- Joins a drone's removable front leg to a socket in the belly. 400 a year; wet grass and grit.
- Datum: the middle of the leg's top edge, on its inner face. Distances run along the leg.
- Leg: a strip 26 wide and 4 thick, its top corners rounded to 4 mm, with an M4 thread 14 below its top. A hand-turned M4 x 8 screw enters it from the outer face.
- Socket: a slot 20.2 wide and 8.1 thick, centred 4 mm outward of the datum face. Its mouth is 5.5 to 8 above the datum and its floor 22 above, with 2.1 mm radii where the floor meets the two wide faces.
- An M4 screw comes through the socket's floor on the slot's axis and reaches 9.5 mm in.
- Load: 250 N upward at the foot, 124 mm outboard of the datum, in a touchdown at 1 m/s.
- The leg must come off without tools.

About the bracket's own middle, which lies a little outboard of the datum, the touchdown gives 250 N x 120 mm = 30 N m. The worst place is just below the leg's top, where a channel for the leg leaves a 4 mm floor and two 1.9 mm lips. That section has about 71 mm³ at the lips' edges, so they see some 420 MPa. 6061 would yield there; 7075-T6 holds to about 500.

The channel is 26.2 mm wide and 4 mm deep, so the leg lies flush and can't turn about its single screw. The 4 mm floor leaves the M4 x 8 screw 4 mm of thread in the leg.

The tang is 20 x 8 mm, for a close fit in the slot, with chamfers to lead it in and 2.1 mm radii at its root. The tapped hole in its end is 12 mm deep for a screw that reaches 9.5, so the screw draws the tang home before it bottoms. The chamfers are 2.2 mm, to clear the 2.1 mm radii at the slot's floor: with 1.5 mm the tang would land on its edges, about 0.14 mm short. They leave a flat 3.6 mm wide on the tang's end, so they nick the mouth of the M4 thread, but only 0.2 mm deep of the 9.5 that the screw reaches. The bracket is milled from both faces.

The part in build123d (millimetres):

```python
"""Leg bracket."""

from build123d import *

CLEAR = {2: 2.4, 2.2: 2.5, 3: 3.4, 4: 4.5}
PLAY = 0.2  # in slots, and round what is bonded into a cut hole
LEG_T = 4
LEG_WIDTH = (26, 22)
LEG_CORNER = 4
BRACKET, THUMB_X = (1, 28, 30, 8), 14  # above and below the leg's top, width, thickness
LEG_TANG = (22, 20)
TANG_CORNER = 2
TANG_LEAD = 2.2  # clears the 2.1 mm radii at the slot's floor
ALONG_X = Rot(0, 90, 0)


def drilled(places, d, depth=6):
    """Holes along the z axes of those places, to each side of them."""
    with Locations(*places):
        Cylinder(d / 2, 2 * depth, mode=Mode.SUBTRACT)


TANG_TAP = 12


def bracket_plan():
    above, below, width, _ = BRACKET
    side = [(-LEG_TANG[0], LEG_TANG[1] / 2), (-above, LEG_TANG[1] / 2), (-above, width / 2), (below, width / 2)]
    with BuildSketch(mode=Mode.PRIVATE) as plan:
        Polygon(*[(x, -y) for x, y in side], *side[::-1], align=None)
        corners = plan.vertices().group_by(Axis.X)
        fillet([v for v in corners[1] if abs(v.Y) < width / 2 - 1], TANG_CORNER + 0.1)
        fillet([v for v in plan.vertices() if abs(v.Y) > width / 2 - 1 or v.X < 1 - LEG_TANG[0]], 1)
    return plan.sketch


def bracket_channel():
    """It takes the leg, and runs out at the bracket's lower end."""
    with BuildSketch(mode=Mode.PRIVATE) as plan:
        RectangleRounded(BRACKET[1] + 2 * LEG_CORNER, LEG_WIDTH[0] + PLAY, LEG_CORNER - 0.5, align=(Align.MIN, Align.CENTER))
    return plan.sketch


thick = BRACKET[3]
plan, channel = bracket_plan(), bracket_channel()
with BuildPart() as bracket:
    extrude(plan, amount=thick)
    extrude(channel, amount=LEG_T, mode=Mode.SUBTRACT)
    with BuildSketch(Plane.XZ):  # the tang's lead-in
        with Locations((-LEG_TANG[0], 0), (-LEG_TANG[0], thick)):
            RegularPolygon(TANG_LEAD, 4)
    extrude(amount=LEG_TANG[1], both=True, mode=Mode.SUBTRACT)
    drilled([Pos(THUMB_X, 0, thick)], CLEAR[4])
    drilled([Pos(-LEG_TANG[0], 0, thick / 2) * ALONG_X], 4, TANG_TAP)  # M4

result = bracket.part
```
